This part joins a servo motor to a cycloidal reducer in the tilt drive of a welding positioner, and closes the reducer's grease room. The shaft lies horizontal. Datum: the rear face of the reducer's flange.

- Reducer: flange 325 mm across with sixteen M12 clearance holes on a 304 mm circle. Behind it come a spigot, 284 mm across and 15 mm long, with its own O-ring, and a body of 262 mm that ends at 55 mm. The M12 screws enter from the motor's side and clamp this part too.
- Motor: 180 mm square, 37 kg, 73 Nm at peak. Pilot 114.3 mm, 5 mm long; four M12 screws on a 200 mm circle.
- Motor and reducer must be in line.
- Grease must not leak, and must be filled, vented and drained in place through M10×1 fittings.
- 40 a year.

Everything here is round and must be concentric, so I turn it from S355 and cut both pilots in one setting. Torque and weight are small for a part this size; room and sealing shape it.

The flange is 328 mm across and 28 mm thick. Behind it the body narrows to 282 mm, so the M12 heads on the 304 mm circle clear it by 2 mm. Inside, the room is 266 mm across and 59 mm deep, which leaves the reducer's body 2 mm all round and 4 mm at its end.

The motor wall is 35 mm thick. Its M12 holes are drilled 24.5 mm deep at most, so they never open into the grease. A step round the motor's pilot, 4 mm wide and 2.3 mm deep, takes a 3 mm O-ring.

Two M10×1 ports lie opposite each other in the 8 mm side wall, between the bolt heads: grease in and out at the bottom, air out at the top.

The part in OpenSCAD (millimetres):

```openscad
// Tilt adapter. The rear face of the reducer's flange, the brief's datum, lies at z = -130; the motor is toward -z, and x points down.

$fn = 96;
eps = 0.01;

// M12
PITCH = 1.75;
TAP_DRILL = 10.2;
CLEARANCE = 13.5;

PORT = 10;
LEAD_IN = 1;

housing_d = 328;
case_z = [-66, -100, -130, -185];
pilot = [284, 15];
body_d = 262;
bolt_r = 152;
adapter = [28, 282, 35];
motor_pilot = 114.3;
motor_bolt = [12, 35];
motor_r = 100;
port = 11.25;
GROOVE = [4, 2.3];

head_z = case_z[2] - adapter[0];
cavity_z = case_z[3] - 4;
motor_z = cavity_z - adapter[2];
port_z = (head_z + cavity_z) / 2;

function adapter_outside() =
    let (r = housing_d / 2, body = adapter[1] / 2)
    [
        [body - LEAD_IN, motor_z],
        [body, motor_z + LEAD_IN],
        [body, head_z],
        [r - LEAD_IN, head_z],
        [r, head_z + LEAD_IN],
        [r, case_z[2] - LEAD_IN],
        [r - LEAD_IN, case_z[2]]
    ];

function adapter_inside() =
    let (p = pilot[0] / 2, room = body_d / 2 + 2, bore = motor_pilot / 2, z = case_z[2])
    [
        [p + LEAD_IN, z],
        [p, z - LEAD_IN],
        [p, z - pilot[1] - 1],
        [room, z - pilot[1] - 1],
        [room, cavity_z],
        [bore, cavity_z],
        [bore, motor_z + GROOVE[1]],
        [bore + GROOVE[0], motor_z + GROOVE[1]],
        [bore + GROOVE[0], motor_z]
    ];

module on_circle(radius, count, start = 0) {
    for (k = [0 : count - 1])
        rotate([0, 0, start + 360 * k / count])
            translate([radius, 0, 0])
                children();
}

// A tapped hole is drawn at its major diameter.
module blind_tap(size, depth) {
    translate([0, 0, -eps]) {
        cylinder(d = size, h = depth + eps);
        cylinder(d = TAP_DRILL, h = depth + 2 * PITCH + eps);
    }
}

// Grease goes in at the bottom, and the plug at the top lets the air out.
module adapter_ports() {
    for (a = [0, 180])
        rotate([0, 0, port + a])
            translate([adapter[1] / 2 + eps, 0, port_z])
                rotate([0, -90, 0])
                    cylinder(d = PORT, h = 12 + eps);
}

difference() {
    rotate_extrude($fn = 384)
        polygon(concat(adapter_outside(), adapter_inside()));

    on_circle(bolt_r, 16)
        translate([0, 0, head_z - 1])
            cylinder(d = CLEARANCE, h = adapter[0] + 2);

    translate([0, 0, motor_z])
        on_circle(motor_r, 4, 45)
            blind_tap(motor_bolt[0], 1.5 * motor_bolt[0] + 3);

    adapter_ports();
}
```
